Window for a passive heat sensor that tells a pet camera when an animal walks past in front.
1. The sensor stands on a circuit board, its two elements 8 mm above it. Its can is 5.4 mm across at most and ends at 8.7 mm.
2. The part must pass body heat (wavelengths of 8 to 14 µm) and focus it on the elements from many separate directions, to more than 50 degrees off the axis, so that movement makes the signal change.
3. It looks out through a round hole of 10.4 mm in the robot's face. The hole's rear edge is 1 mm above the board, and the outer skin 9.6 mm above it on the hole's axis. The skin slopes: it is 11.7 mm above the board at the hole's lower edge and 6.9 mm at the upper.
4. It may stand up to 5 mm out of the skin.
5. A paw may push it in with 30 N.
6. 100,000 a year.

Few plastics let body heat through. HDPE does if it is thin, and it moulds well, so the wall is 0.7 mm, and 1.0 mm at the lenses' crests.

Looking in many directions suggests a half sphere centred on the elements. Its outer radius is 5 mm, its centre 8 mm above the board, and its tip stands 3.4 mm out of the skin. Nineteen lenslets bulge inward: one on the axis, six at 27 degrees and twelve at 54. Each has an inner radius of 4 mm. With an index of about 1.5, 1/f = 0.5 × (1/5 + 1/4), so f = 4.4 mm, and the centre lies about 4.5 mm away. The outside stays smooth and easy to wipe. The middle ray of the lowest lenslet passes the hole's lower edge at 8 + 5.2 / tan 54° = 11.8 mm, only just above the skin, so the face shades up to half of that lenslet and part of its two neighbours. The other directions are free.

A flange 1 mm thick and 11.8 mm across is trapped between the face and the board, so no fastener is needed. A 30 N push on the tube below the dome, 20 mm² in section, gives 1.5 MPa. Denting at the tip is to be tested.

CAD program (build123d, mm):

```python
"""Sensor dome. Along z from the sensor's circuit board. Each lenslet inside it brings one zone of the room to a focus at the dome's centre."""

from build123d import *

X = Vector(1, 0, 0)
Z = Vector(0, 0, 1)
DOME_D, DOME_TIP = 10, -52
DOME_WALL, LENSLET_R, LENSLETS = (0.7, 1), 4, [(0, 1), (27, 6), (54, 12)]  # wall between and at the lenslets; their tilt and count
LIGHT_Y = -39
DOME_CENTRE = LIGHT_Y - DOME_TIP - DOME_D / 2


def rod(foot, way, d, length):
    return Solid.make_cylinder(d / 2, length, Plane(foot, z_dir=way))


r = DOME_D / 2
hollow, crest = (r - wall for wall in DOME_WALL)
with BuildPart() as dome:
    with BuildSketch(Plane.XZ):
        with BuildLine():
            TangentArc((0, DOME_CENTRE + r), (r, DOME_CENTRE), tangent=(1, 0))
            Polyline((r, DOME_CENTRE), (r + 0.12, 1), (r + 0.9, 1), (r + 0.9, 0), (hollow + 0.1, 0), (hollow, DOME_CENTRE))
            TangentArc((0, DOME_CENTRE + hollow), (hollow, DOME_CENTRE), tangent=(1, 0))
            Line((0, DOME_CENTRE + hollow), (0, DOME_CENTRE + r))
        make_face()
    revolve(axis=Axis.Z)
    lenslet = Solid.make_sphere(LENSLET_R, Plane((0, 0, crest + LENSLET_R), Z, X)) & rod((0, 0, 0), Z, 2.8, r - 0.3)
    for tilt, count in LENSLETS:
        with PolarLocations(0, count):
            add(Pos(0, 0, DOME_CENTRE) * Rot(0, tilt, 0) * lenslet)

result = dome.part
```
